- Holds a clear terminal cover shut and lets the utility lock it with sealing wire up to 1 mm thick.
- Datum: the cover's seat under the screw's head. The hole there is 3.4 mm.
- A trapped M3 nut lies 8 to 10.4 mm below the seat. A transformer winding begins 15.6 mm below it.
- The cover's rear wall has a 1.5 mm eye, centred 2.2 mm above the seat.
- Hoods on both sides rise 6 mm above the seat; the head should not stand out over them.
- Turned with a flat screwdriver to 0.15 N m.
- Indoors, 50,000 a year.

No plain M3 head is tall enough to carry both a driver slot and a hole for the wire, so this one is made for the job. C10C steel is cold headed and slotted, its thread is rolled, the head is cross-drilled, and the screw is nickel plated.

The head is 6 mm across and 5.8 high, which keeps it 0.2 mm below the hoods. Its 1.5 mm hole sits 2.2 mm above the seat, level with the cover's eye. The slot is 0.8 wide and 1.2 deep, and 1.65 mm of steel remains between it and the hole.

A 12 mm shank passes through the whole nut with 1.6 mm to spare and still ends 3.6 mm short of the winding. At 0.15 N m the screw pulls about 0.15 / (0.2 × 0.003) = 250 N.

The model, in build123d:

```python
"""Cover screw. Slotted M3 screw, its tall head drilled for the sealing wire."""

from build123d import *

M3 = 3
WELL_FLOOR = 6
SEAL_HOLE, SEAL_Z = 1.5, 8.2
HEAD_D, HEAD_H, HEAD_R, DRIVE_W, DRIVE_H = 6, 5.8, 1.5, 0.8, 1.2
COVER_SCREW_L = 12  # done up lightly, to 0.15 N m, and locked by the sealing wire
UPRIGHT = (Align.CENTER, Align.CENTER, Align.MIN)
HANGING = (Align.CENTER, Align.CENTER, Align.MAX)

with BuildPart() as screw:
    Cylinder(HEAD_D / 2, HEAD_H, align=UPRIGHT)
    fillet(screw.edges().sort_by(Axis.Z)[-1], HEAD_R)
    Cylinder(M3 / 2, COVER_SCREW_L, align=HANGING)
    with Locations((0, 0, HEAD_H)):
        Box(HEAD_D, DRIVE_W, DRIVE_H, align=HANGING, mode=Mode.SUBTRACT)
    with Locations(Plane.XZ), Locations((0, SEAL_Z - WELL_FLOOR)):
        Hole(SEAL_HOLE / 2)

result = screw.part
```
